- Spreads the load of the screws that hold a robot's aluminium wrist head to its reducer.
- Screws: eight M5 × 16 cap heads, 8.5 across, on a 32 circle. They stand at 36° steps, with 0° and 180° left out. Each is tightened to about 7 kN.
- At 0° and 180° two 5 mm dowels are pressed into the head; they end 0.5 below the surface.
- Surface: the floor of a round recess, 41.5 across, with a 22 hole in its middle. The wall below is 6.5 thick, and at least 7.5 of thread must engage beyond it.
- The joint passes up to 74 N m, reversing all day.
- 2,000 robots a year, one set each.

Under a bare M5 head, 7 kN on 33 mm² presses the aluminium with about 210 MPa, and a reversing joint would slowly sink in and lose its tension. Small separate washers, 9 across, would still press it with 7,000 / 40 = 175 MPa. Normal ones are 10 across, but neighbouring screws are only 9.9 apart, so they don't fit.

One ring for all eight does. At 41 outside and 23 inside it fills the recess and supports every head fully. At best it brings the pressure down to 56,000 / 676 = 83 MPa. It has no holes at 0° and 180°, so it also covers the dowels and keeps them from working out.

A thickness of 1.5 leaves 16 - 1.5 - 6.5 = 8 mm of thread. The piece is flat and simple, so it's laser-cut from DC01 sheet, tumbled to take off the burr and zinc-plated.

The model, in CadQuery:

```python
"""Head washer."""

import math
import cadquery as cq


def polar(radius, degrees, centre=(0, 0)):
    return centre[0] + radius * math.cos(math.radians(degrees)), centre[1] + radius * math.sin(math.radians(degrees))


def bolt_circle(d, count, start=0, centre=(0, 0)):
    return [polar(d / 2, start + 360 * k / count, centre) for k in range(count)]


CLEAR = {3: 3.4, 4: 4.5, 5: 5.5, 6: 6.6, 8: 9, 10: 11, 12: 13.5, 16: 18}
WAVE_OUTPUT_CIRCLE = 32
WAVE_OUTPUT_SCREWS = [at for k, at in enumerate(bolt_circle(WAVE_OUTPUT_CIRCLE, 10)) if k % 5]
HEAD_WASHER = (41, 23, 1.5)

outside, bore, length = HEAD_WASHER

washer = (
    cq.Workplane("XY")
    .circle(outside / 2)
    .circle(bore / 2)
    .extrude(length)
    .cut(cq.Workplane("XY").pushPoints(WAVE_OUTPUT_SCREWS).circle(CLEAR[5] / 2).extrude(length))
)

result = washer
```
